A robot's drive wheel needs its own bearings, so that the gearbox behind it only turns the wheel and doesn't carry it. This part holds those bearings on the wheel's arm.

- Datum: the arm's outer face, z outward along the axle.
- Arm: 25 mm thick with a 50 mm bore. The gearbox's pilot fills the far 3 mm.
- Four M5 × 40 screws on a 70 mm circle pass through this part and the arm into the gearbox.
- Bearings: two 6004 (20 × 42 × 12 mm), at z = 0 to 12 and 26 to 38.
- A locknut, 32 mm across, sits at z = −6 to 0.
- The axle's flange begins at z = 51; the wheel's inside is 154 mm across.
- Load: 235 N at z = 47.5 and 118 N sideways at 100 mm radius; more on bumps.
- 200 a year.

Everything here is round and coaxial, so the housing is turned from 6061 bar; only the four flange holes are drilled, in a jig.

A 6 mm spigot of 49.96 mm enters the arm's bore. The gearbox centres in the same bore from the other side, so axle and gearbox line up without adjustment.

The bearing seats are 41.98 mm, a light press. Between them a 36 mm bore leaves a shoulder 14 mm long, and each bearing is pressed against it from its own end. This asks for boring from both ends, with care for alignment. The inner seat runs on through the spigot and gives the locknut room.

The flange is 84 mm across and 8 mm thick, and carries the screw heads. The barrel is 56 mm across, a 7 mm wall. Bending is 235 × 47.5 + 118 × 100 = 23 N m, only about 2 MPa at the barrel's root, so the wall serves stiffness. The barrel ends at z = 40, 11 mm short of the axle's flange.

The part in CadQuery (millimetres):

```python
"""Hub housing. Here z runs outward from the arm's inner face, so the brief's z = 0 lies at ARM_T = 25."""

import cadquery as cq

ARM_T = 25
GEAR_PILOT, GEAR_PCD = 50, 70  # 60 mm servo gearbox flange
HUB_FLANGE, HUB_BEARINGS = 8, (25, 51)  # where the two 6004 bearings begin
CLEAR = {3: 3.4, 4: 4.5, 5: 5.5, 6: 6.6, 8: 9}
N7 = -0.02  # the middle of a tight bearing seat's tolerance

inner, outer = HUB_BEARINGS
start, flange_end, end = ARM_T - 6, ARM_T + HUB_FLANGE, outer + 14
pilot, flange, body = (GEAR_PILOT - 0.04) / 2, 84 / 2, 56 / 2
seat, bore = (42 + N7) / 2, 36 / 2  # 6004 seats
edge = 0.5

# The half section, (radius, z); corners that face an end are chamfered by edge.
section = [
    (pilot - edge, start),
    (pilot, start + edge),
    (pilot, ARM_T),
    (flange - edge, ARM_T),
    (flange, ARM_T + edge),
    (flange, flange_end - edge),
    (flange - edge, flange_end),
    (body, flange_end),
    (body, end - edge),
    (body - edge, end),
    (seat + edge, end),
    (seat, end - edge),
    (seat, outer),
    (bore + edge, outer),
    (bore, outer - edge),
    (bore, inner + 12 + edge),
    (bore + edge, inner + 12),
    (seat, inner + 12),
    (seat, start + edge),
    (seat + edge, start),
]
housing = cq.Workplane("XZ").polyline(section).close().revolve(360, (0, 0, 0), (0, 1, 0))

holes = (
    cq.Workplane("XY", origin=(0, 0, ARM_T))
    .polarArray(GEAR_PCD / 2, 45, 360, 4)
    .circle(CLEAR[5] / 2)
    .extrude(HUB_FLANGE)
)

result = housing.cut(holes)
```
